Two of these, welded end to end, make a 12 m overhead runway for a travelling bridge. The runway rests on two column pads, each centred 980 mm from an outer end, so the span is 10,040 mm with the joint in the middle. Guide seats 150 mm high are welded along its inner side; their backs lie 175 mm from the pads' centre line, and they reach from 190 to 340 mm above the pads. The bridge brings up to 18 kN down and 3 kN sideways anywhere along the span, and may make the runway sag no more than 7 mm. Plates close the outer ends by welding. The runway stands in a damp hall at 5 to 35 °C, and 24 are needed a year.

Stiffness sets the section. A 350 × 350 hollow section with 12 mm walls has about 2.98 × 10⁸ mm⁴, so 18 kN at mid-span gives 18,000 × 10,040³ / (48 × 210,000 × 2.98 × 10⁸) = 6.1 mm, inside the 7 allowed. That load's stress there is only 27 MPa, which is why the butt weld can sit at mid-span. A square box also resists the sideways push equally well, and its half width of 175 puts the side wall where the guide seats need it.

I choose S355 hollow section, sawn to 6,000. The only other work is a bevel at the joint end, flame-cut and ground, and one 7 mm hole, drilled in a jig in the middle of the underside. Once the ends are welded shut, it lets hot air out during welding and condensation out afterwards. The seats are welded straight to the wall and finished later, so the tube itself needs no machined face.

The bevel is there because the joint can be welded only from outside. Between square ends the weld would reach some 4 mm into the 12 mm wall, at the place where the runway bends most. So that end has a 30° bevel all round, down to a 2 mm root face: two tubes, set 2 to 3 mm apart, form a 60° V and the weld goes right through. On the inner side its bead is then ground flush, so that the guide seats lie flat over it. The second tube is turned end for end, which leaves its hole underneath. The pads are set out from the middle of the joint, 5,020 mm each way, so that the gap doesn't change the span.

CAD program (CadQuery, mm):

```python
"""Runway tube, drawn along z about its middle. Its -y wall is the underside, which rests on the pads at y = -175, and its +z end is the joint."""

import math
import cadquery as cq

VENT = 7
# the runway: two lengths butt welded
WIDTH, HEIGHT, WALL, RADIUS, LENGTH = 350, 350, 12, 24, 6000
# bevel of the joint end; two of them form a V of 60 degrees
BEVEL_ANGLE, BEVEL_ROOT = 30, 2


def oblong(w, h, r):
    return cq.Sketch().rect(w, h).vertices().fillet(r)


bevel = WALL - BEVEL_ROOT
bevel_depth = bevel * math.tan(math.radians(BEVEL_ANGLE))

tube = (
    cq.Workplane("XY", origin=(0, 0, -LENGTH / 2))
    .placeSketch(oblong(WIDTH, HEIGHT, RADIUS))
    .extrude(LENGTH)
    .faces(">Z")
    .edges(">Y")
    .chamfer(bevel_depth, bevel)  # runs on round the rounded corners
)

bore = (
    cq.Workplane("XY", origin=(0, 0, -LENGTH / 2))
    .placeSketch(oblong(WIDTH - 2 * WALL, HEIGHT - 2 * WALL, RADIUS - WALL))
    .extrude(LENGTH)
)
vent = cq.Workplane("XZ", origin=(0, -HEIGHT / 2, 0)).circle(VENT / 2).extrude(-WALL)

result = tube.cut(bore).cut(vent)
```
